This is the fixed half of a hand-swung joint for a drone's spray boom. The origin is the swivel's axis, z, at the middle of the joint. A 14 mm tube comes in along x, centred on z = 0. It ends 12 mm from the axis and has an upright 3.4 mm hole at 24 mm. The moving half lies on the other side of z = 0, behind a friction washer of 18 x 1.2 mm. It is 19 mm round, and its shoulder stands 10 mm from the axis. An M5 bolt joins the halves and must not turn with the boom. The swing ends 45° either side of straight. A knock of 50 N on the nozzle, about 0.5 m out, brings 25 N·m, upward, downward or against the stops, in constant spray. Production is 200 pieces a year.

Both halves must overlap within one tube's thickness, so each keeps half the height. I mill the part from 30 mm plate, because its stop reaches 44 mm to one side and stands 17 mm off the tube's middle: a 19 mm round body, with a 14.1 mm seat bored 20 mm deep, and the far end cut down to a lug between z = 0.6 and 7 mm. The 0.6 mm is half of the washer.

Beside the bolt hole the lug has about 71 mm³: 25 N·m gives about 350 MPa. 6061-T6 would yield there, and 7075-T6, which yields at about 500 MPa, has some 40% in hand. Only 2 mm of metal lies between the lug and the tube's seat, so that corner needs a load test. It is anodised against the spray.

The bolt is screwed tight into an M5 thread in the lug, so the swinging half can't turn it. The lug's end is round, with two flats at 45°, which clear the other half's shoulder at the ends of the swing. As stops they couldn't take the knock, for they would bear at most 3.4 mm to the side of the axis. Even shared between the flats of both halves, 25 N·m would press each with at least 3.7 kN and put nearly 7 kN across the M5 bolt; a stainless one yields at about 4 kN. So an arm on the -y side carries a post 40 mm from the axis, which stops the swing at both ends. There the knock is about 630 N, and the bolt gets about as much. The +y side stays bare, because beside the left boom a rotor arm folds down and its propeller passes the joint by only about 4 mm. The stop's arm is 4 mm thick and about 16 mm wide; bending and twist together bring it to about 150 MPa, under a third of what 7075-T6 bears. The post is met some 10 mm above the moving lug, which tilts the joint with about 6 N·m, a quarter of what an upward knock does.

I ask the moving half's designer for a hook round the post, milled in one piece with that half. It lies between z = -16 and -11 mm and curves round the axis to the -y side, 14 mm wide between radii of 21.5 and 35.5 mm, with two teeth that meet the post 45° either side of straight. Its far end keeps 29 mm from the axis, to pass the head of the bolt that holds the tube. The knock brings the hook's root to about 240 MPa, half of what 7075-T6 bears.

The flats are milled 0.5 mm back, so that the hook meets the post first, and I ask for the same on the moving half. Arm and hook together give about 1 mm under the knock, while the flats would meet only after some 6 mm at the post. The spray hose enters the moving half on the -y side, at the height of the tube, and is about 8 mm thick in its sleeve. The stop's arm lies between z = -9 and -5 mm, between hose and hook, so the hook can't pinch the hose at any swing. A 3.4 mm cross hole takes the bolt that holds the tube.

The part in OpenSCAD (millimetres):

```openscad
// Knuckle. The fixed half, upside down on the bar. The swivel's bolt is screwed tight into it, and so can't turn.

$fn = 96;
eps = 0.01;

CLEAR_3 = 3.4;
LEAD_IN = 0.5;
BOOM_D = 14;
BOOM_SWING = 45;
KNUCKLE_D = 19;
KNUCKLE_SHOULDER = 10;
KNUCKLE_SEAT = 12;
KNUCKLE_END = 32;
KNUCKLE_LUG = 7;
KNUCKLE_BOLT_X = 24;
FRICTION_T = 1.2;
FLAT_BACK = 0.5;  // on both halves, so that the stop meets before the flats
STOP_AT = [0, -40];
STOP_POST_D = 8;
STOP_R = 3;
STOP_ARM = [[KNUCKLE_SHOULDER, 0], [KNUCKLE_SHOULDER, -11], [-6, -36], [-6, -44], [6, -44], [30, -12], [30, 0]];  // on -y, clear of the folding rotor arm
STOP_Z = [-17, -9, -5];  // the post's end, and the two faces of the arm, which bridges the hose

function polar(r, angle) = [r * cos(angle), r * sin(angle)];

// A round feature along +x, from x.
module rod(x, d, length) {
    translate([x, 0, 0]) rotate([0, 90, 0]) cylinder(d = d, h = length);
}

// The chamfer at the mouth of a bore, which opens towards +x.
module lead_in(x, d) {
    translate([x - LEAD_IN, 0, 0]) rotate([0, 90, 0])
        cylinder(r1 = d / 2, r2 = d / 2 + LEAD_IN + eps, h = LEAD_IN + eps);
}

// The lug: its two flats clear the other knuckle's shoulder at the ends of the swing.
module knuckle_plan(length) {
    r = KNUCKLE_SHOULDER;
    half = KNUCKLE_D / 2 + 1;
    start = polar(r - FLAT_BACK, 180 - BOOM_SWING);
    end = [start[0] + (half - start[1]) * tan(BOOM_SWING), half];
    nose = BOOM_SWING - 12;  // half the angle of the round nose
    steps = 24;
    polygon(concat(
        [for (i = [0 : steps]) polar(r - 0.3, 180 - nose + 2 * nose * i / steps)],
        [[start[0], -start[1]], [end[0], -half], [length, -half], [length, half], end, start]
    ));
}

// Half of the boom's swivel, which stands on z, with the tube's seat on +x.
module knuckle_blank(seat, end) {
    difference() {
        intersection() {
            rod(-KNUCKLE_SHOULDER, KNUCKLE_D, KNUCKLE_SHOULDER + end);
            linear_extrude(2 * KNUCKLE_D, center = true) knuckle_plan(end);
        }
        for (z = [FRICTION_T / 2 - 30, KNUCKLE_LUG])
            translate([KNUCKLE_SHOULDER - 30, -15, z]) cube(30);
        rod(seat, BOOM_D + 0.1, end);
        lead_in(end, BOOM_D + 0.1);
    }
}

// An arm with a post, which the moving half's hook meets at both ends of the swing.
module swing_stop() {
    difference() {
        union() {
            translate([0, 0, STOP_Z[1]]) linear_extrude(STOP_Z[2] - STOP_Z[1])
                offset(r = -STOP_R) offset(delta = STOP_R) polygon(STOP_ARM);  // rounds the one inner corner
            translate([STOP_AT[0], STOP_AT[1], STOP_Z[0]])
                rotate(180 / $fn)  // a facet, not an edge, along the arm's end
                    cylinder(d = STOP_POST_D, h = STOP_Z[2] - STOP_Z[0]);
        }
        rod(KNUCKLE_SHOULDER + 1, BOOM_D + 2, KNUCKLE_END);  // leaves the tube's seat open
    }
}

difference() {
    union() {
        knuckle_blank(KNUCKLE_SEAT, KNUCKLE_END);
        swing_stop();
    }
    cylinder(r = 2.5, h = 60, center = true);
    translate([KNUCKLE_BOLT_X, 0, 0]) cylinder(d = CLEAR_3, h = 60, center = true);
}
```
